Behind the hinged lid of a pool robot lies a sunken deck. A cover has to carry the outer surface on from the lid to the tail.

Datum: the deck's top face, at the middle one of three screw holes.

- Holes: 3.3 mm, at 0 and ±70 mm across. Screws of 2.9 mm come up from below through 2.8 mm of deck.
- The deck lies between side walls 211.5 mm apart at its level. Its rear edge is bowed: it ends 21.5 mm behind the middle hole, 18 mm behind the outer ones, and 13 mm behind their line at the side walls.
- The surrounding surface is crowned: 15 to 17 mm above the deck at the centre, 8 to 11 mm at the side walls.
- The lid's rear edge is 18.6 mm ahead of the holes at the centre and 23.6 mm at the sides. The lid turns about an axis 28 mm ahead of the holes and 9.5 mm up, so this edge swings back a little as it goes down.
- Full sun, pool water, a hand's push.
- Quantity: 40,000 a year.

This is an outer surface in full sun, so I use ASA, which keeps its colour without paint. It is injection moulded between two plates.

The cover is a skin 2.8 mm thick that follows the neighbouring surface. It is open below, at both sides and toward the lid. Without a front wall, the lid's edge has free space when it swings down. The front edge follows the lid's curve with a gap of about 1.6 mm. Over the middle 48 mm, where the lid's edge comes furthest back, it is relieved slightly more.

At 210.7 mm wide it clears each side wall by 0.4 mm. Three bosses reach down to the deck and take the screws from below, so none show. The rear stands 3.5 mm proud of the tail, with a 4 mm radius on its upper edge. Slanted grooves 0.3 mm deep and 2 mm wide, one every 7 mm across the cover, texture the top.

CAD program (build123d, mm):

```python
"""Rear lip. The brief's datum is at x = 182, y = 0, z = 206; x points to the tail, y across, z up."""

import math
from functools import cache
from build123d import *

DRAFT = 1
FINE_DRAFT = 0.6
SEAM = 0.6
ST29 = (2.9, 2.3, 3.3, 6.2)
PILOT = 1
BOSS = 3
SKIN = 2.8
HULL = [(-230, 171, 141, 183, 198), (-184, 177, 156, 205.5, 221), (-138, 180, 162, 220, 232.5), (-92, 181.5, 163.5, 225, 238),
        (-46, 182, 164, 226.5, 241.5), (0, 182, 164, 226.5, 243), (46, 181.5, 164, 224, 241), (92, 180.5, 163, 219, 235.5),
        (138, 179, 161, 212, 226.5), (184, 175.5, 156, 206, 221), (230, 168, 146, 206, 229)]
SHOULDER, SHOULDER_CROWN, FLARE, SKIRT_Z = 8, 0.3, 5, 137  # the shoulder is a facet: its legs, and how far it is crowned
TAIL = [(95, [(220, 0), (217, 80), (212, 135), (206, 165), (196, 182), (178, 192), (140, 200)]),
        (250, [(197, 0), (193, 65), (187, 105), (180, 126), (170, 140), (152, 150), (115, 159)])]
BAND_EDGE = [(-150, 0), (-148, 60), (-143, 110), (-138, 138), (-130, 154.5), (-100, 185)]
LID_EDGE = [(165, 0), (164, 55), (160, 106), (154.5, 138), (148, 152.5), (120, 185)]
LIP_Y, LIP_Z, LIP_SCREWS = 106, 206, [(182, -70), (182, 0), (182, 70)]
LIP_PITCH, LIP_GROOVE, LIP_GROOVE_END, LIP_SLOT = 7, 2, 192, 48


def post(d, z0, z1, at=(0, 0), draft=FINE_DRAFT):
    """A round boss or core pin: d across at z0, narrowing toward z1."""
    base = Plane((*at, z0), x_dir=(1, 0, 0), z_dir=(0, 0, z1 - z0))
    if not draft:
        return Solid.make_cylinder(d / 2, abs(z1 - z0), base)
    return Solid.make_cone(d / 2, d / 2 - abs(z1 - z0) * math.tan(math.radians(draft)), abs(z1 - z0), base)


def boss(screw, root, tip, at):
    """A screw boss that has its nominal size at the tip."""
    return post(screw[BOSS], tip, root, at, -FINE_DRAFT)


def pilot(screw, mouth, floor, at):
    return post(screw[PILOT] + 0.1, mouth, floor, at, 0.55)


def drawn(face, z0, z1, draft=DRAFT):
    """An outline at z0, drawn toward z1 and narrowing by the draft."""
    if z1 < z0:
        return drawn(face, -z0, -z1, draft).mirror(Plane.XY)
    face = Pos(0, 0, z0) * (face if face.normal_at().Z > 0 else -face)
    return Solid.extrude_taper(face, (0, 0, z1 - z0), draft) if draft else Solid.extrude(face, (0, 0, z1 - z0))


def outline(points, radius=0):
    face = Face(Wire.make_polygon([(*p, 0) for p in points]))
    return face.fillet_2d(radius, face.vertices()) if radius else face


def slab(length, width, z0, z1, at=(0, 0), radius=0, draft=DRAFT):
    """A rectangular pad, rib or pocket: length by width at z0, narrowing toward z1."""
    corners = [(at[0] + i * length / 2, at[1] + j * width / 2) for i, j in ((-1, -1), (1, -1), (1, 1), (-1, 1))]
    return drawn(outline(corners, radius), z0, z1, draft)


def shifted(points, by):
    """An open line of points, moved sideways to its right."""
    moved = []
    for k, point in enumerate(points):
        way = (Vector(points[min(k + 1, len(points) - 1)]) - Vector(points[max(k - 1, 0)])).normalized()
        moved.append((point[0] + by * way.Y, point[1] - by * way.X))
    return moved


def hull_section(x, flank_y, shoulder_y, shoulder_z, crown_z, wall, steep):
    corner = Vector(x, shoulder_y - 0.8 * wall, shoulder_z - wall * steep)
    crown, waist, blend = crown_z - wall * steep, Vector(x, flank_y - 1.02 * wall, SKIRT_Z + 11), SHOULDER - 0.4 * wall
    up = (corner - waist).normalized()
    edge_y = corner.Y - blend
    sag = (crown - corner.Z) * (edge_y / corner.Y) ** 2
    eave, turn = Vector(x, edge_y, crown - sag), corner - up * blend
    facet = (turn + eave) / 2 * (1 - SHOULDER_CROWN) + corner * SHOULDER_CROWN
    hem, foot = Vector(x, waist.Y + FLARE, SKIRT_Z + 1.5 - wall / 3), Vector(x, waist.Y + FLARE + 1, 85 - wall)
    half = [(foot, hem), (hem, waist - up * 7, waist), (waist, turn), (turn, facet, eave)]
    other = [[Vector(x, -p.Y, p.Z) for p in run[::-1]] for run in half[::-1]]
    runs = [*half, (eave, Vector(x, 0, crown + sag), other[0][0]), *other, (other[-1][-1], foot)]
    return Wire([Edge.make_line(*run) if len(run) == 2 else Edge.make_bezier(*run) for run in runs])


@cache
def hull(wall=0.0):
    """Flanks, shoulders and crown, that far under the outer face."""
    slopes = [(HULL[min(k + 1, len(HULL) - 1)][4] - HULL[max(k - 1, 0)][4]) / (HULL[2][0] - HULL[0][0]) for k in range(len(HULL))]
    return Solid.make_loft([hull_section(*row, wall, math.hypot(1, slope)) for row, slope in zip(HULL, slopes)])


def bowed(levels, wall, reach):
    """All that lies behind a bowed wall, as far as x = reach."""
    wires = []
    for z, half in levels:
        points = shifted([(x, -y) for x, y in half[:0:-1]] + half, math.copysign(1, reach) * wall)
        (x, y), far = points[-1], 230
        rim = [(x, y, z), (x + math.copysign(40, reach), far, z), (reach, far, z), (reach, -far, z), (x + math.copysign(40, reach), -far, z), (x, -y, z)]
        wires.append(Wire([Edge.make_spline([(*p, z) for p in points]), *(Edge.make_line(a, b) for a, b in zip(rim, rim[1:]))]))
    return Solid.make_loft(wires, ruled=True)


def tail(wall=0.0):
    return bowed(TAIL, wall, -260)


def hatch(gap, draft=0.0, rear_gap=0.0):
    """The plan of the opening in the robot's top, from a band at its front (BAND_EDGE) back to this cover (LID_EDGE)."""
    levels = lambda edge, z0, z1: [(z, [(x + way * draft * math.copysign(1, x), y) for x, y in edge]) for z, way in ((z0, -1), (z1, 1))]
    return bowed(levels(BAND_EDGE, 160, 270), gap, 270) & bowed(levels(LID_EDGE, 165, 275), gap + rear_gap, -270)


@cache
def on_hull(x, y):
    """Height of the crown."""
    return max(point.Z for point, _ in hull().find_intersection_points(Axis((x, y, 300), (0, 0, -1))))


@cache
def lip_form():
    with BuildPart() as form:
        add(hull(-0.3))
        add(tail(-3.5), mode=Mode.INTERSECT)
        add(slab(90, 2 * (LIP_Y - SEAM), LIP_Z - 5, 250, (195, 0), 0, 0.7), mode=Mode.INTERSECT)
        fillet(max(form.edges().filter_by(lambda e: e.center().Z > 215), key=lambda e: e.center().X), 4)
        add([hatch(0, 1.0), slab(6, LIP_SLOT, 230, LIP_Z - 6, (LID_EDGE[0][0] - 1.5, 0), 1)], mode=Mode.SUBTRACT)
        with BuildPart(mode=Mode.SUBTRACT):  # fine slanted ribbing
            add([Pos(LIP_GROOVE_END, LIP_PITCH * k) * Rot(Z=45) * slab(56, LIP_GROOVE, LIP_Z, 230, (-28, 0), 0, 0) for k in range(-14, 20)])
            add(hull(), mode=Mode.SUBTRACT)
    return form.part


@cache
def lip_room():
    with BuildPart() as room:
        add(hull(SKIN - 0.3))
        add(tail(SKIN - 3.5), mode=Mode.INTERSECT)
        add(slab(520, 500, 60, LIP_Z, draft=0))
    return room.part


def lip_inside():
    with BuildPart() as inside:
        add([boss(ST29, 235, LIP_Z, at) for at in LIP_SCREWS])
        add(hull(SKIN / 2), mode=Mode.INTERSECT)
        add([pilot(ST29, LIP_Z - 1, on_hull(*at) - SKIN - 0.5, at) for at in LIP_SCREWS], mode=Mode.SUBTRACT)
    return inside.part


with BuildPart() as lip:
    add(lip_form())
    add(lip_room(), mode=Mode.SUBTRACT)
    add(lip_inside())

result = lip.part
```
